This ring engages a power take-off by joining two gears on one axis. It is shifted with the gears stopped.

Datum: the free end of the input gear's clutch ring, positive toward the ratio gear.

- Both clutch rings have 22 teeth, module 3, 20 degrees, 72 mm outside, with flanks usable from 62.7 mm diameter.
- Input ring: −9.9 to 0 mm, teeth 4.11 mm thick at the pitch circle, ends pointed at 90 degrees.
- Ratio ring: 0.3 to 12.9 mm, teeth 4.61 mm thick.
- A fork moves the collar 12 mm. Its two pads are 7.8 mm wide, reach in to 82.6 mm diameter, and are centred at 10.75 mm (free) and −1.25 mm (engaged).
- Free, the collar must clear the input ring by at least 2 mm.
- Room: −10.2 to 20.2 mm, and 100 mm diameter.
- Torque 213 N m; fork force up to 1.6 kN.
- Transmission oil. 4,000 a year.

Torque and repeated clashing at the tooth ends call for a hard surface on a tough core. The collar is a forged 16MnCr5 ring, turned, broached, milled to point the teeth, carburised and ground. One tooth profile runs right through, so a single broach cuts it.

At 16 mm wide it stands 2.75 mm clear of the input ring when free, and covers 9.25 mm of it when engaged. About 4 mm of that is on straight flanks. At a mean radius of 34 mm the teeth share 213/0.034 = 6.3 kN over some 390 mm², or 16 MPa.

The tooth gaps are 4.81 mm wide. That leaves 0.2 mm of play on the ratio ring, where the collar slides, and 0.7 mm on the input ring, which it has to find. The ends facing the input ring are pointed at 90 degrees to match.

The fork groove is 8 mm wide with a floor of 81 mm diameter. It leaves 4 mm cheeks and 3.75 mm of metal over the tooth roots.

The model, in FreeCAD:

```python
"""Clutch collar.

z = 0 is the collar's end facing the input gear, and z runs toward the ratio gear.
From the brief's datum that end lies at 2.75 mm when free and at -9.25 mm when engaged.
"""

import math
import FreeCAD as App
import Part
from FreeCAD import Vector

PRESSURE_ANGLE = math.radians(20)
MODULE = 3
RATIO_TEETH = 22
RATIO_D = MODULE * (RATIO_TEETH + 2)
TOOTH_CHAMFER = 1
ROOF_DEPTH = 5.1
COLLAR_ROOF_R = 35
COLLAR_D = 94
COLLAR_W = 16
COLLAR_BORE = 63.4
COLLAR_PLAY = 0.1
COLLAR_RELIEF = 0.75
GROOVE_D = 81
GROOVE_W = 8

ORIGIN = Vector(0, 0, 0)
Z_AXIS = Vector(0, 0, 1)


def turned(*points):
    """The solid of an outline of (radius, height) points about Z."""
    outline = [Vector(r, 0, z) for r, z in points]
    return Part.Face(Part.makePolygon(outline + outline[:1])).revolve(ORIGIN, Z_AXIS, 360)


def flank(module, teeth, thinning, start, end):
    """Three points of the involute beside a tooth gap that lies on +X, from one radius to another."""
    pitch_r, points = module * teeth / 2, []
    for r in (start, 0.6 * start + 0.4 * end, end):
        roll = math.acos(min(pitch_r * math.cos(PRESSURE_ANGLE) / r, 1))
        angle = (math.pi * module / 2 + thinning) / 2 / pitch_r + math.tan(roll) - roll - math.tan(PRESSURE_ANGLE) + PRESSURE_ANGLE
        points.append(Vector(r * math.cos(angle), r * math.sin(angle), 0))
    return points


def toothed(module, teeth, thinning, tip_d, root_d, width):
    """A toothed solid with a tooth on +X, for a spline bore down to root_d."""
    side = flank(module, teeth, thinning, root_d / 2, tip_d / 2 + 0.1 * module)
    other = [Vector(p.x, -p.y, 0) for p in side]
    peak = Vector(side[2].x + module, 0, 0)
    outline = [
        Part.Arc(side[0], side[1], side[2]),
        Part.LineSegment(side[2], peak),
        Part.LineSegment(peak, other[2]),
        Part.Arc(other[2], other[1], other[0]),
        Part.LineSegment(other[0], side[0]),
    ]
    gap = Part.Face(Part.Wire([c.toShape() for c in outline])).extrude(Vector(0, 0, width))
    # the cylinder's seam is turned into a gap, so that every tooth tip is one face
    wheel = Part.makeCylinder(tip_d / 2, width).rotated(ORIGIN, Z_AXIS, 180 / teeth)
    for i in range(teeth):
        wheel = wheel.cut(gap.rotated(ORIGIN, Z_AXIS, (i + 0.5) * 360 / teeth))
    return wheel


def bored(rim, bore, lead=0.5):
    r, w = bore / 2, rim[-1][1]
    return turned(*rim, (r + lead, w), (r, w - lead), (r, lead), (r + lead, 0))


def slot(start, end, width, z):
    """The wire of a slot along X, with its end arcs centred on start and end."""
    r = width / 2
    a, b = Vector(start, r, z), Vector(end, r, z)
    c, d = Vector(end, -r, z), Vector(start, -r, z)
    outline = [
        Part.LineSegment(a, b),
        Part.Arc(b, Vector(end + r, 0, z), c),
        Part.LineSegment(c, d),
        Part.Arc(d, Vector(start - r, 0, z), a),
    ]
    return Part.Wire([c.toShape() for c in outline])


def roof_vee(start, end):
    """The vee that points the clutch teeth beside a gap on +X, sunk upwards from z = 0 between two radii."""
    wide, narrow = 2 * (ROOF_DEPTH + 1), 2
    return Part.makeLoft([slot(start, end, wide, -1), slot(start, end, narrow, ROOF_DEPTH - 1)], True, True)


def clutch_bore():
    return toothed(MODULE, RATIO_TEETH, -COLLAR_PLAY, RATIO_D + 2 * COLLAR_RELIEF, COLLAR_BORE, COLLAR_W)


cheek = (COLLAR_W - GROOVE_W) / 2
collar = bored(
    [(COLLAR_D / 2 - 0.5, 0), (COLLAR_D / 2, 0.5), (COLLAR_D / 2, COLLAR_W - 0.5), (COLLAR_D / 2 - 0.5, COLLAR_W)],
    COLLAR_BORE,
    TOOTH_CHAMFER,
)
groove = Part.makeCylinder(COLLAR_D, GROOVE_W, Vector(0, 0, cheek)).cut(
    Part.makeCylinder(GROOVE_D / 2, GROOVE_W, Vector(0, 0, cheek))
)
collar = collar.cut(groove).cut(clutch_bore())

vee = roof_vee(COLLAR_BORE / 2 - 1, COLLAR_ROOF_R)
for i in range(RATIO_TEETH):
    collar = collar.cut(vee.rotated(ORIGIN, Z_AXIS, i * 360 / RATIO_TEETH))

result = collar
Part.show(result)
```
